- Main beam of the shorter section of a robot's floor track; one runs under each rail.
- Datum: the floor, and the track's middle.
- The end plate's inner face is 2,168 mm left of the middle, the joint plate's outer face 265 mm left. The beam fills the space between.
- The rail's steel pad lies on top, 243 mm above the floor. On the front beam it is 60 mm wide and central; on the rear one it is 130 mm wide, from 30 mm outside the beam's middle inward.
- Feet stand 2,090 mm left of the middle and at the middle, beyond the joint.
- Worst load: 3.6 kN at mid-span, from carriage and outstretched arm. Sag at most 0.4 mm, the beam taken alone on two supports.
- At least 80 mm of air below, for levelling.
- Cross members, foot brackets and pads are welded on. The welded track section is then stress relieved at 600 °C.
- 60 a year.

Sag decides this beam, not strength. A rectangular hollow section of 100 x 140 x 10 mm has a second moment of 10.2 million mm⁴, less its rounded corners. Over 2,090 mm, 3.6 kN bends it by F L³/48 E I = 0.32 mm, at only 13 MPa. A 100 mm square with the same wall would sag 0.75 mm, so the section stands upright.

Being closed, it also resists twist when the arm reaches out to one side. Its 100 mm width leaves 20 mm for the weld on both sides of the narrow pad, and on the outer side of the wide one. The rounded corner starts right at the pad's edge, but falls only 0.6 mm in the first 5 mm, so a fillet weld still takes there.

The underside is 103 mm above the floor. The length is 1,903 mm, sawn square at both ends to meet the end plate and the joint plate. S235 section from stock needs no milling: the accurate surface is made on the pad, after welding.

The end plate and the joint plate close both ends with their welds. Without a vent, the air inside would reach 3 bar at 600 °C; trapped water would add steam, which can burst a weld. So a 10 mm hole is drilled through the underside before welding, 100 mm from the joint plate, and stays open in the furnace. So small a hole leaves the sag at 0.32 mm.

The model, in FreeCAD:

```python
"""Left beam: x from the track's middle, y from the beam's own middle, z up from the floor."""

import FreeCAD as App
import Part
from FreeCAD import Vector

PLATE = 25
TRACK_HALF_LENGTH = 2168
TRACK_HALF_WIDTH = 450
BEAM_Z = (103, 243)
RAIL_Y = 400
TRACK_JOINT_X = -240
VENT_D, VENT_INSET = 10, 100  # the inset is from the joint plate
Z = Vector(0, 0, 1)


def about(half, middle=0):
    return (middle - half, middle + half)


def inset(span, by):
    return (span[0] + by, span[1] - by)


def bar(x, y, z, r):
    """A solid bar along x with rounded long edges."""
    box = Part.makeBox(x[1] - x[0], y[1] - y[0], z[1] - z[0], Vector(x[0], y[0], z[0]))
    long_edges = [e for e in box.Edges if abs(e.Vertexes[0].X - e.Vertexes[1].X) > 1e-3]
    return box.makeFillet(r, long_edges)


TRACK_X = about(TRACK_HALF_LENGTH)


def tube(x, y, z, wall):
    """A hollow section with rolled corners."""
    return bar(x, y, z, 2 * wall).cut(bar(x, inset(y, wall), inset(z, wall), wall))


def track_span(left, short):
    """A section's length, ending so far short of the joint."""
    return (TRACK_X[0], TRACK_JOINT_X - short) if left else (TRACK_JOINT_X + short, TRACK_X[1])


left = True

beam = tube(track_span(left, PLATE), about(TRACK_HALF_WIDTH - RAIL_Y), BEAM_Z, 10)
vent = Part.makeCylinder(VENT_D / 2, 10, Vector(track_span(left, PLATE + VENT_INSET)[1], 0, BEAM_Z[0]), Z)
beam = beam.cut(vent)  # vent for the stress relief, drilled before welding

result = beam
Part.show(result)
```
